A 454 g combat robot must not be able to lie flat on its back, so something has to stand up from its tail, to 126 mm above the deck. It sits in a 7.2 mm square socket, with its foot 18 mm below the deck; the socket closes round the lowest 12 mm, and an M2 bolt crosses it 4 mm above the foot. Inside, it shelters a 75 MHz aerial with a coil 4.2 mm across, whose wire enters at the foot and whose signal must get out. It may take the landing when the robot is thrown 100 mm up, which is 0.44 J. One is needed a year.

The aerial rules out metal, and the landing asks for something that springs. Polycarbonate does both. Square tube of 7 mm with a 1.2 mm wall fits the socket and leaves a 4.6 mm bore for the coil.

The length is 18 + 126 = 144 mm. Above the socket's band 132 mm are free. With a section modulus of about 41 mm³ the tube yields at 62 x 41 / 132 = 19 N on its tip. By then it has bent about 43 mm and taken some 0.4 J, nearly the whole landing; a drop test must show whether that is enough.

The only hole, 2.4 mm for the bolt, lies inside the socket, where little bending is left to start a crack. Sawing and one drilled hole are all the work.

CAD program (FreeCAD, mm):

```python
"""Mast."""

import FreeCAD as App
import Part
from FreeCAD import Vector

GROUND_GAP = 3
HALF_H = 20
SEAM_Z = GROUND_GAP + HALF_H
MAST = 7
MAST_WALL = 1.2
MAST_R = 1.5
MAST_L = 144  # 18 below the deck and 126 above it
MAST_FOOT_Z, MAST_SCREW_Z = SEAM_Z + 2, SEAM_Z + 6
CLEAR = {2: 2.4, 2.5: 2.9, 3: 3.4}


def rounded_bar(width, radius):
    """Square bar along z with rounded long edges."""
    bar = Part.makeBox(width, width, MAST_L, Vector(-width / 2, -width / 2, 0))
    long_edges = [e for e in bar.Edges if e.Length > MAST_L / 2]
    return bar.makeFillet(radius, long_edges)


def make_mast():
    """Square tube along z. Its one hole, for the cross bolt, lies at the foot, where the socket has taken the bending out."""
    outer = rounded_bar(MAST, MAST_R)
    inner = rounded_bar(MAST - 2 * MAST_WALL, MAST_R - MAST_WALL)
    hole = Part.makeCylinder(
        CLEAR[2] / 2, 2 * MAST, Vector(-MAST, 0, MAST_SCREW_Z - MAST_FOOT_Z), Vector(1, 0, 0)
    )
    return outer.cut(inner).cut(hole)


result = make_mast()
Part.show(result)
```
